Riders with sore hands hold a scooter's loop handles for an hour at a time. Design the soft covering for one loop.

Datum: the scooter's centreline on the front bar's axis. The loop is a steel tube, 19 mm in diameter. It runs straight out to 99 mm, bends 28 degrees toward the rider on a 38 mm centreline radius, runs straight for 81 mm, bends 152 degrees on the same radius, and returns inward, 114 mm behind its start. A collar ends at 91 mm on the front leg; a bar ends at 48 mm on the rear leg.

Inside the loop a throttle paddle comes within about 16 mm of the tube's centreline. Hands may pull with 150 N. Rain and sweat; 24,000 a year.

The covering has to be soft, stay put and follow two tight bends. A loose sleeve would bunch on the inside of the 152 degree bend, so I mould polyurethane foam directly round the finished loop. It grips the tube along its whole length and needs no glue. A closed skin keeps water out.

The outside diameter is 28 mm, which leaves 4.5 mm of foam all round. The throttle paddle sets the limit: at 14 mm radius the foam clears it by about 2 mm.

The grip starts at 92 mm on the front leg and ends at 49 mm on the rear one, 1 mm short of the collar and the bar. So it covers every place where a hand can close round the loop, and the bare tube ends stay free for their joints. The section is the same throughout, so the hand can move without meeting an edge.

The part in CadQuery (millimetres):

```python
"""Grip."""

from math import cos, radians, sin
import cadquery as cq

LOOP_SPAN = 114
HANDLE_D = 19
GRIP_D = 28
HANDLE_KNEE, HANDLE_SWEEP, HANDLE_R = 99, 28, 38
HANDLE_SLANT = (LOOP_SPAN - 2 * HANDLE_R) / sin(radians(HANDLE_SWEEP))
GRIP_ENDS = (92, 49)


def bend_point(center, heading):
    """Point of a left-hand bend where the path runs at the given heading."""
    a = radians(heading)
    return (center[0] + HANDLE_R * sin(a), center[1] - HANDLE_R * cos(a))


def handle_path(front, rear):
    knee = (HANDLE_KNEE, HANDLE_R)
    end = (
        HANDLE_KNEE + HANDLE_SLANT * cos(radians(HANDLE_SWEEP)),
        LOOP_SPAN - HANDLE_R,
    )
    return (
        cq.Workplane("XY")
        .moveTo(front, 0)
        .lineTo(HANDLE_KNEE, 0)
        .threePointArc(
            bend_point(knee, HANDLE_SWEEP / 2), bend_point(knee, HANDLE_SWEEP)
        )
        .lineTo(*bend_point(end, HANDLE_SWEEP))
        .threePointArc(
            bend_point(end, (HANDLE_SWEEP + 180) / 2), (end[0], LOOP_SPAN)
        )
        .lineTo(rear, LOOP_SPAN)
    )


path = handle_path(*GRIP_ENDS)

result = (
    cq.Workplane("YZ", origin=(GRIP_ENDS[0], 0, 0))
    .circle(GRIP_D / 2)
    .circle(HANDLE_D / 2)
    .sweep(path)
)
```
